Two charging leads and a switch's lead roll in a loop as a robot's contact slide moves 150 mm. The loop's fixed end needs a firm hold on the frame.

Requirements, with y measured sideways from the robot's middle and z from the ground:
- The leads leave through an M20 cable gland, its axis fore and aft at y 112, z 288. Its thread is 8 mm long. Its lock nut is 26 mm across flats and 5 mm thick, and sits on the front side.
- The nearest structure is an upright aluminium tube, 20 mm square, from y 130 to 150. Its rear face is free.
- The load is only the drag and weight of the leads, repeated at every charge.
- Inside a ventilated outdoor body; 120 a year.

The load is a few newtons, so the gland decides the shape. Its 8 mm thread has to hold a 5 mm nut, which leaves 3 mm for the sheet. A flat plate of that thickness, laser cut from 5052-H32, needs no bend.

The plate lies on the tube's rear face and is welded there. It covers the tube's full 20 mm width and reaches inward to y 95, so it is 55 × 34 mm. The lock nut then sits beside the tube. Its corners reach 15 mm from the axis and the tube begins at 18, which leaves 3 mm.

The hole is 20.5 mm for the M20 thread. Around it the plate extends 17 mm from the axis, so the nut's corners bear fully and 6.7 mm of metal remains at the narrowest place. The corners are rounded to 3 mm.

The part in FreeCAD (millimetres):

```python
"""Gland bracket. Welded behind the left rear post; holds the fixed end of the charging leads' loop.

Here x runs sideways from the robot's middle, y up from the gland's axis and z forward from the plate's rear face.
"""

import FreeCAD as App
import Part
from FreeCAD import Vector

TUBE = 20
POST_Y = 140
GLAND_Y = (50, 112)
GLAND_D = 20
EAR_T = 3
EAR_HALF = 17

x0 = GLAND_Y[1] - EAR_HALF
x1 = POST_Y + TUBE / 2

plate = Part.makeBox(x1 - x0, 2 * EAR_HALF, EAR_T, Vector(x0, -EAR_HALF, 0))
plate = plate.makeFillet(3, [e for e in plate.Edges if e.BoundBox.ZLength > EAR_T / 2])
hole = Part.makeCylinder((GLAND_D + 0.5) / 2, EAR_T + 2, Vector(GLAND_Y[1], 0, -1))

result = plate.cut(hole)
Part.show(result)
```
